When a resist filter clogs, its pleats are pushed inward with up to 0.34 MPa. Something inside them has to hold them up and still let the filtrate through to the middle.

The pleats' inner folds lie on a 19.5 mm circle. Above and below are HDPE end caps, 88.5 mm apart, each with a locating ring 14.6 mm outside and 2 mm high. Your piece fits over these rings and must be joined permanently to both caps. An 8 mm tube runs down the centre, and filtrate rises round it at up to 2.5 mL/s.

The liquid is photoresist with PGMEA, ethyl lactate or cyclohexanone, at 15 to 40 °C. Edges must not cut the media. Yearly need: 3,000.

The core is a windowed sleeve under outside pressure. HDPE lets its ends fuse into the caps, and injection moulding forms all the windows at once.

It is 18.4 mm outside, just within the folds. The bore is 15 mm at the ends, to take the locating rings, and narrows to 14.1 mm at mid length. That draft lets two end cores withdraw, and it thickens the wall where support is furthest away.

There are four columns of twelve windows, 3.8 mm high at 6.8 mm pitch. They all lie along one direction, so the mould's two halves form them without slides. The 3.0 mm bands between them carry the load: 0.34 × 9.2 × 6.8 / (3.0 × 1.7) = 4.2 MPa mean hoop stress at the thinnest wall. The ends stay solid for fusing.

The pleats are pressed onto the windows' outer edges, so all these edges are rounded to 0.3 mm. Left sharp, they could cut the media: on the windows' outer sides they would come down to about 50°. The windows' corners have a radius of 0.8 mm, so that the rounding runs on round them. The same two halves form it all.

CAD program (build123d, mm):

```python
"""Core."""

from build123d import *

DRAFT = 1
COVER_Z = 95.5
MELT = 0.6  # weld stock above the upper end cap; here it only helps to set the core's length
SEAM_Z = 14.5
TONGUE_H = 1.5
KERB_H = 2
ELEMENT_Z = 13.4
CORE_D = 18.4
CORE_BORE = 15
WAIST = 0.9
WINDOWS, WINDOW_H, WINDOW_PITCH, SPINE_W = 12, 3.8, 6.8, 2.5
WINDOW_R, EDGE_R = 0.8, 0.3  # the windows' corners, and their outer edges, which must not cut the pleats
CAP_T = 2
ELEMENT_TOP = COVER_Z + SEAM_Z - MELT - TONGUE_H - KERB_H
PACK_Z = ELEMENT_Z + CAP_T
PACK_L = ELEMENT_TOP - CAP_T - PACK_Z


def half_section(*corners):
    """The section of a round piece, from (diameter, z) or (diameter, z, corner radius)."""
    with BuildSketch(Plane.XZ) as section:
        Polygon(*[(c[0] / 2, c[1]) for c in corners], align=None)
        for d, z, radius in (c for c in corners if len(c) == 3):
            fillet(section.vertices().sort_by_distance((d / 2, z, 0))[0], radius)
    return section.sketch


outside = CORE_D
bore = CORE_BORE

width = bore / 2 - SPINE_W / 2 - 1.5
with BuildPart() as sleeve:
    revolve(half_section((bore, 0), (outside, 0), (outside, PACK_L), (bore, PACK_L), (bore - WAIST, PACK_L / 2)))
    for side in (0, 180):
        with BuildSketch(Plane.YZ.rotated((0, 0, side)).offset(-outside / 2)):
            with Locations((0, PACK_L / 2)), GridLocations(width + SPINE_W, WINDOW_PITCH, 2, WINDOWS):
                RectangleRounded(width, WINDOW_H, WINDOW_R)
        extrude(amount=outside / 2, taper=DRAFT, mode=Mode.SUBTRACT)
    mouths = sleeve.faces().sort_by(SortBy.AREA)[-1].inner_wires()  # the largest face is the outside
    fillet([edge for mouth in mouths for edge in mouth.edges()], EDGE_R)

result = sleeve.part
```
